Design the small idle roller that keeps the tail of a pool cleaning robot off the pool's edge as it is pulled out. It turns on a plastic pivot 4 mm across, between two faces 9.25 mm apart. Measured from the pivot's axis, the pocket is 8 mm deep toward the hull and 7.8 mm high, while nearby screw heads stand 6.2 mm out to the rear; the roller has to touch the edge before they do. It may carry 30 N for a few seconds, wet, sandy and without grease. Yearly need: 80,000.

The neighbours leave a radius between 6.2 and 7.8 mm. I take 7 mm: the tread stands 0.8 mm beyond the screw heads, and keeps 0.8 mm from the top of its pocket and 1 mm from the back.

At 8.6 mm wide it has 0.65 mm of end play, so sand doesn't jam it. The pressure on the pivot is 30 N / (4 x 8.6 mm), or 0.9 MPa, which moulded acetal takes without a bush or grease.

The mould parts on the crown of the tread. From there the tread falls by 0.3 mm to each side, and the bore opens from 4.2 to 4.4 mm, which gives both halves their draft. The edges are rounded by 2.6 mm to roll onto a corner. The section is under 5 mm thick, so I leave it solid and the mould simple.

CAD program (CadQuery, mm):

```python
"""Tail roller."""

import cadquery as cq

PIN_D = 4
TAIL_ROLLER_D = 14
TAIL_ROLLER_W = 8.6
d = TAIL_ROLLER_D
width = TAIL_ROLLER_W

r, w, bore = d / 2, width / 2, PIN_D / 2 + 0.1
wheel = (
    cq.Workplane("XZ")
    .polyline([
        (bore, 0),
        (bore + 0.1, -w),
        (r - 0.3, -w),
        (r, 0),
        (r - 0.3, w),
        (bore + 0.1, w),
    ])
    .close()
    .revolve(360, (0, 0, 0), (0, 1, 0))
    .faces("|Z")
    .edges(cq.selectors.RadiusNthSelector(-1))
    .fillet(w * 0.6)
)

result = wheel
```
